A two-bladed folding propeller, 533 mm across with 254 mm pitch, turns clockwise seen from above at up to 3,500 rpm and then lifts 27 N. Design its blade.

Each blade swings on a 5 mm shoulder screw, 20 mm from the shaft and parallel to it, with a bronze bush 5 x 7 x 6 mm. Between two 16 mm steel washers there is 6.1 mm for the root. The hub has a flat stop face 11 mm inward of the pivot, which reaches 15 mm to either side of it, and the blade must come to rest against it when folded 90° to either side.

Blades break in the field and are sold as spares, so any two should balance without being matched. Rain, -10 to +35 °C. The aircraft take 200 a year, spares not counted.

Spares that balance unmatched mean a mould. I use PA6-GF30, injected from the root end so that the fibres lie along the span, where the pull is.

At full speed a blade of about 33 g pulls with 0.033 kg x 0.114 m x (367 rad/s)² = 500 N. Beside the bush the eye still has 86 mm² of section, so it sees about 6 MPa.

The mould alone doesn't settle the balance. PA6-GF30 takes up about 2% of water from the air, so a spare dry from the mould is 0.7 g lighter than the blade opposite, and 2% of 500 N is 10 N out of balance. Every blade must therefore be conditioned to that 2% after moulding, and packed airtight.

The root is a flat 6 mm plate, which the washers hold over their full width; they take the bending. It is 22 mm wide. The end is rounded to 10.7 mm and so swings past the stop face, and the straight flanks at 11 mm land on it at 90°. The gate's remnant sits on a small flat, out of the way.

The blade's angle is 21° at most. From 100 mm outward it falls from 18° to 8.5°, which keeps the pitch. It is widest, about 53 mm, at 60 mm from the pivot. Thickness falls from 5 mm to 1.8 mm, with edges of at least 1 mm that the mould can fill.

The model, in CadQuery:

```python
"""Upper blade CW."""

import math
import cadquery as cq

LOOSE = 0.3
PROP_D = 533
PIVOT_X = 20
ROOT_T, ROOT_HALF, ROOT_L, GATE_FLAT, EYE_BUSH = 6, 11, 16, 10.3, 7
BLADE_ROWS = [  # from the pivot: x, leading edge, trailing edge, thickness, edge thickness, angle (254 mm pitch)
    (ROOT_L, ROOT_HALF, -ROOT_HALF, ROOT_T, ROOT_T, 0), (30, 13, -18, 5, 2.6, 13), (45, 16, -31, 4.2, 1.2, 20), (60, 17, -36, 3.8, 1, 21),
    (100, 15.5, -32, 3.3, 1, 18), (160, 12.5, -25, 2.7, 1, 13), (210, 10, -20, 2.2, 1, 10), (250, 8, -17, 1.8, 1, 8.5)]
TIP_RAKE = 12
UPPER_CONING = 1


def blade_stations(coning, count=19):
    """BLADE_ROWS at even steps, on curves that don't overshoot: x, leading and trailing edge, thickness, edge thickness, slope, height."""
    xs = [row[0] for row in BLADE_ROWS]
    rates = [[(v - u) / (b[0] - a[0]) for u, v in zip(a, b)] for a, b in zip(BLADE_ROWS, BLADE_ROWS[1:])]
    slopes = [[1, 0, 0, 0, 0, 0], *([2 * p * q / (p + q) if p * q > 0 else 0 for p, q in zip(a, b)] for a, b in zip(rates, rates[1:])), rates[-1]]
    stations = []
    for i in range(count):
        x = xs[0] + (xs[-1] - xs[0]) * i / (count - 1)
        k = min(sum(start <= x for start in xs), len(xs) - 1) - 1
        h = xs[k + 1] - xs[k]
        t = (x - xs[k]) / h
        row = [(1 + 2 * t) * (1 - t) ** 2 * a + t * (1 - t) ** 2 * h * p + t * t * (3 - 2 * t) * b + t * t * (t - 1) * h * q for a, b, p, q in zip(BLADE_ROWS[k], BLADE_ROWS[k + 1], slopes[k], slopes[k + 1])]
        stations.append((x, *row[1:5], math.tan(math.radians(row[5])), (x - xs[0]) ** 2 / (xs[-1] - xs[0]) * math.tan(math.radians(coning))))
    return stations


def aerofoil(hand, x, lead, trail, thick, edge, slope, height):
    shape = [(0, 0), (0.08, 0.55), (0.2, 0.9), (0.35, 1), (0.55, 0.85), (0.78, 0.47), (1, 0)]  # along the chord, share of the thickness
    skins = []
    for side, share in ((1, 0.85), (-1, 0.15)):
        ys = [(lead + (trail - lead) * u, f) for u, f in shape]
        skins.append([(hand * y, height + y * slope + side * (edge / 2 + (thick - edge) * share * f)) for y, f in ys])
    upper, lower = skins
    return (
        cq.Workplane("YZ", origin=(x, 0, 0))
        .spline(upper)
        .lineTo(*lower[-1])
        .spline(lower[::-1])
        .close()
        .val()
    )


hand = -1
coning = UPPER_CONING

tip = PROP_D / 2 - PIVOT_X
blade = cq.Workplane(obj=cq.Solid.makeLoft([aerofoil(hand, *station) for station in blade_stations(coning)]))

eye = ROOT_HALF - LOOSE
root = (
    cq.Workplane("XY")
    .polyline([(0, eye), (3, ROOT_HALF), (ROOT_L, ROOT_HALF), (ROOT_L, -ROOT_HALF), (3, -ROOT_HALF), (0, -eye)])
    .threePointArc((-eye, 0), (0, eye))
    .close()
    .moveTo(0, 0)
    .circle(EYE_BUSH / 2)
    .extrude(ROOT_T / 2, both=True)
)

# where the gate is cut off
gate = cq.Workplane("XY").box(20 - GATE_FLAT, 20, 10).translate((-(20 + GATE_FLAT) / 2, 0, 0))

# raked tip
tip_cut = (
    cq.Workplane("XY")
    .moveTo(tip - TIP_RAKE - 4, hand * 12)
    .threePointArc((tip - 4, -hand * 2), (tip - 0.5, -hand * 20))
    .lineTo(tip + 20, -hand * 20)
    .lineTo(tip + 20, hand * 12)
    .close()
    .extrude(40, both=True)
)

result = blade.union(root).cut(gate).cut(tip_cut)
```
